When a breaker pole opens, the arc must leave the fixed contact and climb into a stack of steel plates. This part is its path on the fixed side. Take y forward from the front end of the fixed copper conductor, z up from its top face, x from the pole's middle.

- Fixing: two M4 threads in the conductor's top, at x ±31, y −13.
- An arcing tip, 20.2 mm wide and 8 mm high, is brazed on at z 7 to 15. Its back lies in the plane y 0.
- The first splitter plate's rear face is at y −10.25. Plates are 2.5 mm thick at 5 mm pitch, from z 31 to 111. The path should continue that pitch.
- Room behind: to y −20 low down, and y −16 above z 27.
- Carries up to 80 kA for the few milliseconds of an arc.
- 12,000 a year.

The arc needs a continuous metal path from the tip to the plates. One bent strip gives it without a joint: 2.5 mm DC01, notched and bent in a progressive die at 12,000 a year, then nickelled.

The foot lies on the conductor. It widens to 78 mm to reach the two screws, through 4.5 mm holes, while the runner itself is 48 mm wide.

At the conductor's end the strip turns up, with its front face at y 0, as a flat seat for brazing the tip. Above the tip it leans back, then stands upright from z 31 to 111 beside the splitters. Its front face is there at y −12.75, 2.5 mm behind the first plate, the same gap as between the plates. The arc thus meets one more equal gap. The back stays at y −15.25, inside the room.

The part in build123d (millimetres):

```python
"""Rear runner, drawn in the breaker's coordinates: the brief's y 0 is y 122 here, and its z 0 is z 221."""

from contextlib import contextmanager
from math import atan2, cos, degrees, radians, sin
from build123d import *

def polar(centre, r, angle):
    return centre[0] + r * cos(radians(angle)), centre[1] + r * sin(radians(angle))


def bearing(start, end):
    return degrees(atan2(end[1] - start[1], end[0] - start[0]))


def pairs(x, *levels):
    return [(side * x, level) for level in levels for side in (-1, 1)]


def row(count, pitch, middle=0):
    return [middle + pitch * (k - (count - 1) / 2) for k in range(count)]


def about(centre, wide, high):
    return centre[0] - wide / 2, centre[0] + wide / 2, centre[1] - high / 2, centre[1] + high / 2


CLEAR = {3: 3.4, 4: 4.5, 5: 5.5, 6: 6.6, 8: 9, 10: 10.5}  # ISO 273
UPPER_Z = 211
BAR_W = 80
BAR_T = 20
TIP_Y = 122
TOE_Z = (228, 236)
SPLITTER_T = 2.5
SPLITTER_PITCH = 5
SPLITTER_Z = (252, 332)
REAR_RUNNER_Y, *SPLITTERS, FRONT_RUNNER_Y = row(17, SPLITTER_PITCH, 148)
RUNNER_SCREWS, RUNNER_HALF = pairs(31, 109), 24
ADD = Mode.ADD
CUT = Mode.SUBTRACT
PLANES = {"x": Plane.YZ, "y": Plane.XZ, "z": Plane.XY}


def outline(*corners, mode=ADD):
    """A polygon; a corner with a third number is rounded to that radius."""
    face = Face(Wire.make_polygon([corner[:2] for corner in corners]))
    for u, v, *radius in corners:
        if radius:
            face = face.fillet_2d(radius[0], [face.vertices().sort_by_distance((u, v, 0))[0]])
    add(face if face.normal_at().Z > 0 else -face, mode=mode)


def panel(*boxes, r=0, mode=ADD):
    for u0, u1, v0, v1 in boxes:
        with Locations(((u0 + u1) / 2, (v0 + v1) / 2)):
            if r:
                RectangleRounded(abs(u1 - u0), abs(v1 - v0), r, mode=mode)
            else:
                Rectangle(abs(u1 - u0), abs(v1 - v0), mode=mode)


def discs(d, *centres, mode=ADD):
    with Locations(*centres):
        Circle(d / 2, mode=mode)


def holes(d, *centres):
    discs(d, *centres, mode=CUT)


def folded(t, *path, r=None):
    """The section of a bent sheet, which lies on the left of the path; r is the inner radius."""
    r, ways = r or t, [bearing(a, b) for a, b in zip(path, path[1:])]
    near, far = [path[0]], [polar(path[0], t, ways[0] + 90)]
    for corner, before, after in zip(path[1:], ways, ways[1:]):
        turn = (after - before + 180) % 360 - 180
        near.append((*corner, r + t * (turn > 0)))
        far.append((*polar(corner, t / cos(radians(turn / 2)), before + turn / 2 + 90), r + t * (turn < 0)))
    outline(*near, path[-1], polar(path[-1], t, ways[-1] + 90), *far[::-1])


@contextmanager
def extruded(axis, start, end, draft=0, mode=ADD, nose=0):
    """Extrudes the sketch drawn inside it along an axis; with draft it narrows toward the end, whose edges the nose radius rounds."""
    with BuildSketch() as profile:
        yield
    normal = -1 if axis == "y" else 1
    solids = extrude(profile.sketch, abs(end - start), dir=(0, 0, 1), taper=draft, mode=Mode.PRIVATE).solids()
    if nose:
        solids = [solid.fillet(nose, solid.edges().group_by(Axis.Z)[-1]) for solid in solids]
    form = Compound(solids)
    add(PLANES[axis].offset(normal * start) * (form if normal * (end - start) > 0 else form.mirror(Plane.XY)), mode=mode)


low, face, y = UPPER_Z + BAR_T / 2, REAR_RUNNER_Y + SPLITTER_T / 2, RUNNER_SCREWS[0][1]
with BuildPart() as runner:
    with extruded("x", -RUNNER_HALF, RUNNER_HALF):
        folded(SPLITTER_T, (y, low), (TIP_Y, low), (TIP_Y, TOE_Z[1] + 2.5), (face, SPLITTER_Z[0]), (face, SPLITTER_Z[1]))
    with extruded("z", low, low + SPLITTER_T):
        panel(about((0, y), BAR_W - 2, 13), r=2)
        holes(CLEAR[4], *RUNNER_SCREWS)

result = runner.part
```
